This bracket hangs a drone's retracting leg unit from the frame. Datum: the frame plate's underside, at the bracket's middle; y runs across the bracket, z is up.

Four countersunk M3 × 8 screws come down through the 2 mm plate at y = ±30 and ±38. Below, two 2 mm cheeks, 20 mm apart, embrace the bracket at y = ±10; their tops lie at z = −53. M3 × 8 screws enter from both sides at z = −58 and −78. A cross beam lies under it, its top at z = −91.

Between the plate screws, at y = −4.5, hangs a thumb nut 16 mm across and 21 mm long. It drops another 15.4 mm to come off its bolt, and fingers must reach it. A hard landing pushes up with 171 N. Outdoor use; 200 a year.

The thumb nut needs 36.4 mm of depth, so the bracket forks around it. The arms stand 62 mm apart, and the floor between them lies 40 mm below the plate. That clears the nut by 3.6 mm at its lowest and leaves room for fingers.

The form is one outline, 6 mm thick, which mills from 6061-T6 plate. Each sloping arm is about 7.4 mm deep. On landing it carries 86 N at a lever of 20 mm, which gives about 31 MPa.

Two feet, 16 mm long and 11 mm high, each take a pair of M3 threads. They are 8 mm deep in 9.5 mm pilot holes, so the drill stays inside the foot. The stem is 20 mm wide to fill the space between the cheeks, with two M3 holes tapped through. A 13 mm hole between them lightens it. The stem ends 8 mm above the beam.

The part in OpenSCAD (millimetres):

```openscad
/*
Gear hanger. Hangs a retract from the lower plate.

Drawn lying flat: x runs across the bracket (the brief's y) and y is up (the brief's z), from the plate's underside at the bracket's middle.
The constants give heights above the ground, where that underside is LOWER_Z.
*/

$fn = 96;
eps = 0.01;

TAP_DRILL = 2.5;  // M3
THREAD_DEPTH = 8;  // blind M3 holes
LOWER_T = 2;
FLOOR_Z = 450;
LOWER_Z = FLOOR_Z - LOWER_T;
HANGER_T = 6;
HANGER_SCREWS = [30, 38];
HANGER_PILOT = 9.5;
HANGER_CHEEK_Z = [370, 390];
HANGER_HOLE = 13;
HANGER_EDGE = [[10, 365, 2], [10, 397, 4], [37, 413, 6], [37, 434, 3], [42, 437, 2], [42, LOWER_Z, 0], [26, LOWER_Z, 0], [26, 437, 2], [31, 434, 3],
               [31, 418, 4], [14, 408, 4]];

// A closed outline from its right half.
function whole(half) =
    concat(half, [for (i = [len(half) - 1 : -1 : 0]) [-half[i][0], half[i][1], half[i][2]]]);

function xy(corner) = [corner[0], corner[1]];
function unit(v) = v / norm(v);

// The points of the arc of radius r that rounds corner p between its neighbours a and b.
function corner_arc(a, p, b, r) =
    let (
        u = unit(a - p),
        v = unit(b - p),
        angle = acos(u * v),
        centre = p + unit(u + v) * r / sin(angle / 2),
        start = p + u * r / tan(angle / 2) - centre,
        from = atan2(start[1], start[0]),
        sweep = (180 - angle) * sign(v[0] * u[1] - v[1] * u[0]),
        steps = ceil($fn * abs(sweep) / 360)
    )
    [for (i = [0 : steps]) centre + r * [cos(from + sweep * i / steps), sin(from + sweep * i / steps)]];

// A face through corners [x, y, radius].
module rounded(corners) {
    n = len(corners);
    polygon([
        for (i = [0 : n - 1])
            let (p = xy(corners[i]), r = corners[i][2])
            each r > 0
                ? corner_arc(xy(corners[(i + n - 1) % n]), p, xy(corners[(i + 1) % n]), r)
                : [p]
    ]);
}

// The room of a blind tapped hole, down from z = 0, with its drill's point.
module tapped_hole(d = 3, thread = THREAD_DEPTH, pilot = HANGER_PILOT) {
    r = TAP_DRILL / 2;
    rotate_extrude()
        polygon([[0, eps], [d / 2, eps], [d / 2, -thread], [r, -thread], [r, -pilot], [0, -pilot - 0.6 * r]]);
}

module hanger() {
    difference() {
        linear_extrude(HANGER_T, center = true)
            rounded(whole([for (c = HANGER_EDGE) [c[0], c[1] - LOWER_Z, c[2]]]));

        translate([0, (HANGER_CHEEK_Z[0] + HANGER_CHEEK_Z[1]) / 2 - LOWER_Z, 0])
            cylinder(d = HANGER_HOLE, h = HANGER_T + 2 * eps, center = true);

        for (x = HANGER_SCREWS, way = [1, -1])
            translate([way * x, 0, 0])
                rotate([-90, 0, 0])
                    tapped_hole();

        for (z = HANGER_CHEEK_Z)
            translate([0, z - LOWER_Z, 0])
                rotate([0, 90, 0])
                    cylinder(r = 1.5, h = 2 * HANGER_EDGE[0][0] + 2 * eps, center = true);
    }
}

hanger();
```
